- Steadies the free end of a loader's lead screw, and stops the carriage at its front end.
- Neighbours, with x right from the machine's centre plane, y back from the centrifuge's front face and z up from the bench:
  - lead screw along y at x -52, z 23.5; 6 mm thick to y -177.5, then a 4 mm journal to y -184.5;
  - nut on the carriage, with a 12 mm collar, which must stop at y -178;
  - base plate from z 0 to 5, with countersunk M3 clearance holes from below at x -56.5 and -47.5, y -182.
- Room: x -68 to -34, up to z 38; above z 31 only to x -36, as the side cover's wall hangs there from x -35.5.
- Load: up to 94 N from the nut at the stop; in running, only the screw's own sideways whip.
- No access for greasing once the covers are on.
- 200 needed a year.

The journal is lightly loaded and can't be greased later, so the block itself is the bearing. Acetal runs dry on steel, and a 4.1 mm bore gives the journal 0.1 mm of play. A ball bearing would add a part and a seat for no gain here.

The block is milled, 17 mm wide and 8 mm thick, from y -186 to -178. The rear face takes the nut's collar directly. It stands 0.5 mm from the screw's shoulder, so the screw never rubs on it.

At the stop, 94 N acts 18.5 mm above the base against a 4 mm lever, which puts about 220 N on each M3 screw. Plastic threads need length for that, so the holes run 9.5 mm into the block and a 12 mm screw fills 7 mm of them. The top at z 31 leaves 5.4 mm of material over the bore.

The model, in build123d:

```python
"""Screw bearing."""

from collections import namedtuple
from math import cos, radians, sin
from build123d import *

UP, DOWN, RIGHT, LEFT, BACK, FRONT = (0, 0, 1), (0, 0, -1), (1, 0, 0), (-1, 0, 0), (0, 1, 0), (0, -1, 0)
CUT, SIDES = Mode.SUBTRACT, (1, -1)
HALF = 164
DEPTH = 457
PLINTH = 42
PLATE = 8
ROOF = 236
SKIN = 1.5
FLOOR = PLINTH + PLATE
WINDOW_X = 83
PILLAR = 12
PILLAR_AT = [(151, 90), (151, 376)]
COVER_SCREW_Z = 144
DECK_PILLAR_AT = [(HALF - 2 * SKIN - PILLAR / 2, 217)]
POST_AT = [(140, 76), (140, 350)]
PANEL_T = 3
PANEL_Y = DEPTH - SKIN - PANEL_T
BOND_AT = (0, PANEL_Y, 172)
AXIS_Y = 168
GUARD_R = 153
GUARD_T = 4
DECK = 174
DECK_TOP = DECK + PLATE
NEST_Z = 88.2
SWING_R = 70
DROP = 30
HANGER_X = 74
PIVOT_Z = NEST_Z + DROP
PIN_WASHER = 2
ARM_X = 86
ARM_T = 18
ROTOR_H = 30
ROTOR_TOP = PIVOT_Z + ROTOR_H / 2
MOTOR_Z = 166
CUP_T = 6
BUFFER = 15
BUFFER_R = 62
CUP_TOP = DECK_TOP + BUFFER + CUP_T
INDEX_AT = (HANGER_X + 3, AXIS_Y - SWING_R)
INDEX_L = 57
DOOR_LIFT = 73
BOLT_X = -89
BOLT_Z = 163
OPENING = WINDOW_X + 1
GUIDE_Z = (FLOOR, 232)
GUIDE_FLANGE = 2.5
FRAME_Y, FRAME_X = (16, 22), 106.5
JAMB_ANGLE = 50
JAMB_AT = [(116, 29), (122, 48)]
RAM_X = 95
RAM_Z = (97, 131)
RAM_FOOT = 20
LINK_X = 88
LINK_L = 12
LINK_Z = sum(RAM_Z) / 2
JAMB_MID = (FLOOR + DECK) / 2
LIP = 5
SIDE_SCREW_Z = 9
NOSE = -257
NOSE_X = 89
PAD_Z = 7
STAGE_Y = -100
STAGE_X = (42, 52)
BRACKET_Y = (-73, -50)
STAGE_MID = sum(STAGE_X) / 2
BRACKET_MID = sum(BRACKET_Y) / 2
STAGE_PITCH = 7.5
Rail = namedtuple("Rail", "w h pitch screw sink top gap block_w block_l along across deep")
MINI_12, MINI_9, MINI_7 = Rail(12, 8, 25, 3, 4.5, 13, 3, 27, 34.7, 15, 20, 3.5), Rail(9, 6.5, 20, 3, 3.5, 10, 2, 20, 28.9, 10, 15, 3), Rail(7, 4.8, 15, 2, 2.3, 8, 1.5, 17, 22.5, 8, 12, 2.5)
TRANSFER = INDEX_AT[1] - STAGE_Y  # from the stage to the bucket
REACH = TRANSFER + 2
LIFT = (-22, 18)
Y_RAIL_X, Y_RAIL_Y, Y_RAIL_L, Y_BLOCK = -18, -80, 240, -180
Y_SCREW_X, Y_SCREW_Z, Y_NUT = -52, 23.5, (-176, -168)
Y_MOUNT = (Y_NUT[1] + REACH, Y_NUT[1] + REACH + 8)
Y_BEARING = (Y_NUT[0] - 10, Y_NUT[0] - 2)
FOOT, WEB, SHELF, Z_SCREW = (LIP + MINI_12.top, 22), (-209, -203), (34, 38), (9, -227.5)
COLUMN_X = (-27, -23)
Z_RAIL_Y = -233
Z_RAIL_L = 69
Z_STOP = 83
Z_BLOCK = Z_STOP - LIFT[1] - MINI_9.block_l / 2
LEG_X = COLUMN_X[1] + MINI_9.top
GRIP_Y, GRIP_Z, GRIP_RAIL_X, GRIP_RAIL_Y, GRIP_RAIL_L, MOUNT_X = -175, 99, 40, -195, 38, (14, 19)
Y_HOME, Z_HOME, GRIP_HOME = (-24, -250, 10), (Z_SCREW[0], -235), (57, -208)  # they sense the column's foot, the Z screw's tip and the right block's end
GRIP_BLOCK = GRIP_RAIL_X + (GRIP_RAIL_L - MINI_7.block_l) / 2
HEAD_TOP = 112
WING_Z = 87
HEAD_FLOOR = 91
Board = namedtuple("Board", "at l w holes")
CONTROLLER = Board((-62, 292, DECK_TOP + 6), 110, 76, [(x, y) for x in (-50, 50) for y in (-33, 33)])
LOADER_BOARD = Board((56, 394, LIP + 6), 80, 120, [(x, y) for x in (-35, 35) for y in (-55, 36)])
JUNCTION = Board((32, -169, FOOT[1] + 3), 64, 34, [(-27, 12), (27, 12)])
BOARD_T = 1.6
SUPPLY_AT, AMP_AT, VALVES_AT, EARTH_AT = (76, 374, FLOOR), (-72, 374, FLOOR), (62, 300, DECK_TOP), (0, 345, FLOOR)
SUPPLY_HOLES = [(-29, 0, 0), (26, 0, 0)]


def both(points):
    return [(s * p[0], *p[1:]) for s in SIDES for p in points]


def at_z(points, z):
    return [(x, y, z) for x, y in points]


def grid(centre, u, v):
    return [tuple(Vector(centre) + Vector(u) * a / 2 + Vector(v) * b / 2) for a in SIDES for b in SIDES]


def ring(r, z):
    return [(r * cos(radians(a)), AXIS_Y + r * sin(radians(a)), z) for a in range(45, 360, 90)]


def at_jamb(r, along=0):
    """A point on the radius where the guard meets the right door post, or so far along the tangent."""
    a = radians(JAMB_ANGLE)
    return r * sin(a) + along * cos(a), AXIS_Y - r * cos(a) + along * sin(a)


def rail_holes(rail, length):
    n = int((length - 8) // rail.pitch)
    return [(k - n / 2) * rail.pitch for k in range(n + 1)]


def board_holes(board, z):
    return [(board.at[0] + x, board.at[1] + y, board.at[2] + z) for x, y in board.holes]


Fix = namedtuple("Fix", "kind d length way seats")
CAP, FLAT, BUTTON = "ISO4762", "ISO10642", "ISO7380"
SENSOR_PITCH = 7.5
GUARD_SEATS = both([(*at_jamb(GUARD_R - GUARD_T - 0.1), JAMB_MID + s * 42) for s in SIDES])
INWARD = both([(-sin(radians(JAMB_ANGLE)), cos(radians(JAMB_ANGLE)), 0)])
FIX = {
    "post": Fix(FLAT, 6, 16, DOWN, at_z(both(POST_AT), 0)),
    "skirt right": Fix(BUTTON, 3, 8, RIGHT, [(HALF, y, SIDE_SCREW_Z) for y in (117, 217, 317)]),
    "skirt left": Fix(BUTTON, 3, 8, LEFT, [(-HALF, y, SIDE_SCREW_Z) for y in (117, 217, 317)]),
    "skirt rear": Fix(BUTTON, 3, 8, BACK, both([(8, DEPTH, SIDE_SCREW_Z)])),
    "nose": Fix(FLAT, 3, 8, FRONT, both([(53, NOSE, SIDE_SCREW_Z)])),
    "nose right": Fix(FLAT, 3, 8, RIGHT, [(NOSE_X, -8, SIDE_SCREW_Z)]),
    "nose left": Fix(FLAT, 3, 8, LEFT, [(-NOSE_X, -8, SIDE_SCREW_Z)]),
    "bracket": Fix(CAP, 3, 10, UP, both([(97, BRACKET_MID, PAD_Z + 4)])),
    "stage": Fix(FLAT, 3, 12, UP, both([(STAGE_MID, BRACKET_MID - k * STAGE_PITCH, NEST_Z) for k in (0, 1)])),
    "y rail": Fix(CAP, 3, 8, UP, [(Y_RAIL_X, Y_RAIL_Y + k, LIP + MINI_12.h - MINI_12.sink) for k in rail_holes(MINI_12, Y_RAIL_L)]),
    "y block": Fix(CAP, 3, 6, UP, grid((Y_RAIL_X, Y_BLOCK, FOOT[0] + 3), (MINI_12.across, 0, 0), (0, MINI_12.along, 0))),
    "y mount": Fix(FLAT, 3, 10, DOWN, [(Y_SCREW_X + s * 7, sum(Y_MOUNT) / 2, 0) for s in SIDES]),
    "y bearing": Fix(FLAT, 3, 12, DOWN, [(Y_SCREW_X + s * 4.5, sum(Y_BEARING) / 2, 0) for s in SIDES]),
    "y motor": Fix(FLAT, 3, 12, FRONT, grid((Y_SCREW_X, Y_MOUNT[0], Y_SCREW_Z), (26, 0, 0), (0, 0, 26))),
    "y home": Fix(CAP, 2, 10, FRONT, [(Y_HOME[0] + s * SENSOR_PITCH / 2, *Y_HOME[1:]) for s in SIDES]),
    "z motor": Fix(FLAT, 3, 8, UP, grid((*Z_SCREW, SHELF[1]), (26, 0, 0), (0, 26, 0))),
    "column": Fix(FLAT, 3, 10, LEFT, [(COLUMN_X[0], sum(WEB) / 2, z) for z in (22, 34)]),
    "z rail": Fix(CAP, 3, 6, RIGHT, [(COLUMN_X[1] + MINI_9.h - MINI_9.sink, Z_RAIL_Y, Z_STOP - Z_RAIL_L / 2 + k) for k in rail_holes(MINI_9, Z_RAIL_L)]),
    "z block": Fix(FLAT, 3, 6, RIGHT, grid((LEG_X + 3.5, Z_RAIL_Y, Z_BLOCK), (0, MINI_9.across, 0), (0, 0, MINI_9.along))),
    "head": Fix(FLAT, 3, 10, UP, [(LEG_X + 5, y, HEAD_FLOOR) for y in (-239, -211)]),
    "grip rail": Fix(CAP, 2, 6, UP, both([(GRIP_RAIL_X + k, GRIP_RAIL_Y, HEAD_FLOOR + MINI_7.h - MINI_7.sink) for k in rail_holes(MINI_7, GRIP_RAIL_L)[::2]])),
    "finger": Fix(CAP, 2, 6, UP, both(grid((GRIP_BLOCK, GRIP_RAIL_Y, GRIP_Z + 4), (MINI_7.along, 0, 0), (0, MINI_7.across, 0)))),
    "grip motor right": Fix(CAP, 2, 8, RIGHT, [(MOUNT_X[1], GRIP_Y + s * 8, GRIP_Z + 8) for s in SIDES]),
    "grip motor left": Fix(CAP, 2, 8, LEFT, [(-MOUNT_X[1], GRIP_Y + s * 8, GRIP_Z + 8) for s in SIDES]),
    "grip mount": Fix(CAP, 2, 8, DOWN, both([(MOUNT_X[0] + 2.8, GRIP_Y + s * 8.5, WING_Z) for s in SIDES])),
    "z home": Fix(CAP, 2, 8, UP, [(Z_HOME[0] + s * SENSOR_PITCH / 2, Z_HOME[1], HEAD_FLOOR + 5) for s in SIDES]),
    "grip home": Fix(CAP, 2, 8, UP, [(GRIP_HOME[0] + s * SENSOR_PITCH / 2, GRIP_HOME[1], HEAD_FLOOR + 5) for s in SIDES]),
    "plate sensor": Fix(CAP, 2, 8, DOWN, [(s * SENSOR_PITCH / 2, -156, WING_Z - 3) for s in SIDES]),
    "head cover": Fix(FLAT, 3, 8, UP, both([(12, -195, HEAD_TOP)])),
    "junction": Fix(CAP, 3, 8, UP, board_holes(JUNCTION, BOARD_T)),
    "loader board": Fix(CAP, 3, 12, UP, board_holes(LOADER_BOARD, BOARD_T)),
    "mount": Fix(FLAT, 6, 30, UP, at_z(both(POST_AT), FLOOR)),
    "pillar": Fix(FLAT, 6, 20, DOWN, at_z(both(PILLAR_AT + DECK_PILLAR_AT + JAMB_AT), PLINTH)),
    "deck": Fix(CAP, 6, 20, UP, at_z(both(DECK_PILLAR_AT + JAMB_AT), DECK_TOP)),
    "guard right": Fix(BUTTON, 6, 16, INWARD[0], GUARD_SEATS[:2]),
    "guard left": Fix(BUTTON, 6, 16, INWARD[1], GUARD_SEATS[2:]),
    "top": Fix(BUTTON, 6, 20, UP, at_z(both(PILLAR_AT), ROOF + PLATE)),
    "motor": Fix(CAP, 5, 12, DOWN, ring(32.5, MOTOR_Z - CUP_T)),  # IEC face flange FT65
    "cup": Fix(CAP, 4, 10, UP, ring(BUFFER_R, CUP_TOP)),
    "imbalance": Fix(CAP, 2, 10, UP, [(s * SENSOR_PITCH / 2, AXIS_Y + 58, CUP_TOP + 5) for s in SIDES]),
    "rotor": Fix(CAP, 5, 40, DOWN, [(0, AXIS_Y, ROTOR_TOP - ROTOR_H - PIN_WASHER)]),
    "pivot right": Fix(BUTTON, 5, 12, RIGHT, [(ARM_X + ARM_T + PIN_WASHER, AXIS_Y + s * SWING_R, PIVOT_Z) for s in SIDES]),
    "pivot left": Fix(BUTTON, 5, 12, LEFT, [(-ARM_X - ARM_T - PIN_WASHER, AXIS_Y + s * SWING_R, PIVOT_Z) for s in SIDES]),
    "index": Fix(CAP, 3, 60, UP, grid((*INDEX_AT, DECK_TOP + INDEX_L - 4), (20, 0, 0), (0, 20, 0))[::3]),
    "frame": Fix(FLAT, 4, 16, FRONT, both([(x, FRAME_Y[0], DECK + PLATE / 2) for x in (22, 66)])),
    "frame foot": Fix(FLAT, 3, 16, DOWN, both([((OPENING + FRAME_X) / 2, sum(FRAME_Y) / 2, PLINTH)])),
    "guide": Fix(FLAT, 3, 8, FRONT, both([(102.6, FRAME_Y[0] - GUIDE_FLANGE, sum(GUIDE_Z) / 2 + k * 52) for k in (-1.5, -0.5, 0.5, 1.5)])),
    "ram": Fix(CAP, 3, 25, BACK, [(RAM_X + s * 5, FRAME_Y[1] + RAM_FOOT, z) for s in SIDES for z in (RAM_Z[0] - 6, RAM_Z[1] + DOOR_LIFT + 6)]),
    "link": Fix(CAP, 3, 16, FRONT, [(LINK_X, FRAME_Y[1] + 1 - LINK_L, LINK_Z)]),
    "bolt": Fix(CAP, 3, 30, BACK, [(BOLT_X + s * 6, FRAME_Y[1] + 25, BOLT_Z + 8) for s in SIDES]),
    "panel": Fix(CAP, 4, 10, UP, both([(55, PANEL_Y - 14, FLOOR + PANEL_T)])),
    "panel earth": Fix(BUTTON, 4, 10, BACK, [(BOND_AT[0], PANEL_Y + PANEL_T, BOND_AT[2])]),
    "supply": Fix(FLAT, 3, 12, DOWN, [(SUPPLY_AT[0] + x, SUPPLY_AT[1], PLINTH) for x, *_ in SUPPLY_HOLES]),
    "amplifier": Fix(CAP, 4, 10, UP, grid((*AMP_AT[:2], FLOOR + 3), (100, 0, 0), (0, 76, 0))),
    "valves": Fix(CAP, 3, 25, UP, [(VALVES_AT[0] + s * 30, VALVES_AT[1], DECK_TOP + 18) for s in SIDES]),
    "controller": Fix(CAP, 3, 12, UP, board_holes(CONTROLLER, BOARD_T)),
    "earth": Fix(CAP, 4, 8, UP, [(*EARTH_AT[:2], FLOOR + 0.8)]),
    "cover right": Fix(BUTTON, 4, 10, RIGHT, [(HALF + 0.8, DECK_PILLAR_AT[0][1], COVER_SCREW_Z)]),
    "cover left": Fix(BUTTON, 4, 10, LEFT, [(-HALF - 0.8, DECK_PILLAR_AT[0][1], COVER_SCREW_Z)]),
    "cover rear": Fix(BUTTON, 4, 10, BACK, both([(62, DEPTH + 0.8, COVER_SCREW_Z)])),
}


def outline(points):
    """A face through (u, v) or (u, v, corner radius)."""
    face = Face(Wire.make_polygon([p[:2] for p in points]))
    for p in points:
        if len(p) > 2:
            face = face.fillet_2d(p[2], [min(face.vertices(), key=lambda v: (Vector(v) - Vector(p[:2])).length)])
    return face


def prism(points, span, along="z", mode=Mode.ADD):
    """An outline in (x, y), (y, z) or (x, z), extruded over a span of the third axis."""
    plane, way = {"z": (Plane.XY, UP), "x": (Plane.YZ, RIGHT), "y": (Plane.XZ, BACK)}[along]
    face = outline(points) if isinstance(points, list) else points
    extrude(Pos(Vector(way) * min(span)) * (plane * face), abs(span[1] - span[0]), dir=way, mode=mode)


def box(u, v, span, r=0, along="z", mode=Mode.ADD):
    prism([(a, b, r) if r else (a, b) for a, b in ((u[0], v[0]), (u[1], v[0]), (u[1], v[1]), (u[0], v[1]))], span, along, mode)


def about(middle, size):
    return middle - size / 2, middle + size / 2


def rods(points, way, d, length, mode=Mode.ADD):
    with Locations(*[Plane(p, z_dir=way) for p in points]):
        Cylinder(d / 2, length, align=(Align.CENTER, Align.CENTER, Align.MIN), mode=mode)


def holes(points, way, d, depth):
    rods(points, way, d, depth, CUT)


def tapped(*names, beyond=2.5):
    for f in map(FIX.get, names):
        holes(f.seats, -Vector(f.way), f.d, f.length + beyond)


with BuildPart() as p:
    box(about(Y_SCREW_X, 17), (LIP, 31), Y_BEARING, along="y")
    holes([(Y_SCREW_X, Y_BEARING[0], Y_SCREW_Z)], BACK, 4.1, 8)
    tapped("y bearing")

result = p.part
```
